Carries two pumps under the plastic tank of a spraying drone. Datum: the middle of the tank's floor; x across, y fore and aft.

- The floor is flat to y = ±24 mm, then rises at 8° both ways. The part lies against it.
- The floor holds four flush, blind M6 threads at x = ±46, 12 mm up each slope from its bend.
- An outlet with a 28 mm flange sits on the datum, and a level switch with a 16 mm flange at x = 72. Both seal on the tank itself.
- Each pump weighs 0.62 kg. Its foot has holes for M4 screws at x = ±38, 78 and 134 mm up the slope from the bend. The screws go in from below.
- Rough landings give 3 g. Leaking pesticide is likely.
- 500 a year, and every gram costs payload.

The part lies on the tank, so no nut fits behind it, and the pumps' screws need threads in the plate itself. At 5 mm thickness M4 gets seven turns. Strength hardly matters: 3 g on one pump gives about 18 N.

It is laser-cut from 5052-H32, which bends without cracking and resists corrosion. Two bends of 8° at a 12 mm inside radius make it follow the floor. At 500 a year this needs no special tool.

It is 112 mm wide. That takes in the M6 screws at ±46 and stays 8 mm clear of the level switch's flange. A 30 mm hole lets the outlet seat on the tank, and 8 mm holes give the M6 screws play for a moulded tank's tolerance.

Each slope has two 52 mm holes between the screws, which save about 115 g in all. The M4 threads are drilled and tapped in a jig after bending, and the plate is powder-coated with these threads plugged, as the coat would keep the screws out.

CAD program (CadQuery, mm):

```python
"""Pump plate. z points up; the datum, the middle of the tank's floor, lies at z = TANK_BOTTOM, 363 mm below the origin."""

from math import cos, radians, sin, tan
import cadquery as cq

TANK_BOTTOM = -363
TANK_V, TANK_FLAT = 8, 24
PUMP_PLATE_W, PUMP_PLATE_T, PUMP_PLATE_L = 112, 5, 146
TANK_SCREWS = [(-46, 12), (46, 12)]  # across, and up the slope
PUMP_AT = 26
PUMP_SCREWS = [(x, s) for x in (-38, 38) for s in (52, 108)]

V = radians(TANK_V)
SLOPE = cq.Plane(origin=(0, TANK_FLAT, TANK_BOTTOM), xDir=(1, 0, 0), normal=(0, -sin(V), cos(V)))  # the rear half of the floor; y runs up it
PUMP_PLATE_R = 12


def pump_plate_profile():
    knee = TANK_FLAT + PUMP_PLATE_T * tan(V / 2)
    end_y = TANK_FLAT + PUMP_PLATE_L * cos(V)
    end_z = TANK_BOTTOM + PUMP_PLATE_L * sin(V)
    rear = [
        (TANK_FLAT, TANK_BOTTOM),
        (end_y, end_z),
        (end_y + PUMP_PLATE_T * sin(V), end_z - PUMP_PLATE_T * cos(V)),
        (knee, TANK_BOTTOM - PUMP_PLATE_T),
    ]
    return rear + [(-y, z) for y, z in reversed(rear)]


plate = (
    cq.Workplane("YZ")
    .polyline(pump_plate_profile())
    .close()
    .extrude(PUMP_PLATE_W / 2, both=True)
)
plate = plate.edges("|X and <Z").fillet(PUMP_PLATE_R + PUMP_PLATE_T)
plate = (
    plate.edges("|X")
    .edges(cq.selectors.BoxSelector(
        (-1, -TANK_FLAT - 1, TANK_BOTTOM - 0.5),
        (1, TANK_FLAT + 1, TANK_BOTTOM + 0.5),
    ))
    .fillet(PUMP_PLATE_R)
)

middle_hole = (
    cq.Workplane("XY", origin=(0, 0, TANK_BOTTOM + 1))
    .circle(30 / 2)
    .extrude(-7)
)

slope_holes = (
    cq.Workplane(SLOPE)
    .workplane(offset=1)
    .pushPoints([(0, 48), (0, 108)])
    .circle(52 / 2)
    .pushPoints(TANK_SCREWS)
    .circle(8 / 2)
    .pushPoints([(x, PUMP_AT + y) for x, y in PUMP_SCREWS])
    .circle(4 / 2)  # M4, tapped through
    .extrude(-7)
)

result = (
    plate.cut(middle_hole)
    .cut(slope_holes)
    .cut(slope_holes.rotate((0, 0, 0), (0, 0, 1), 180))
)
```
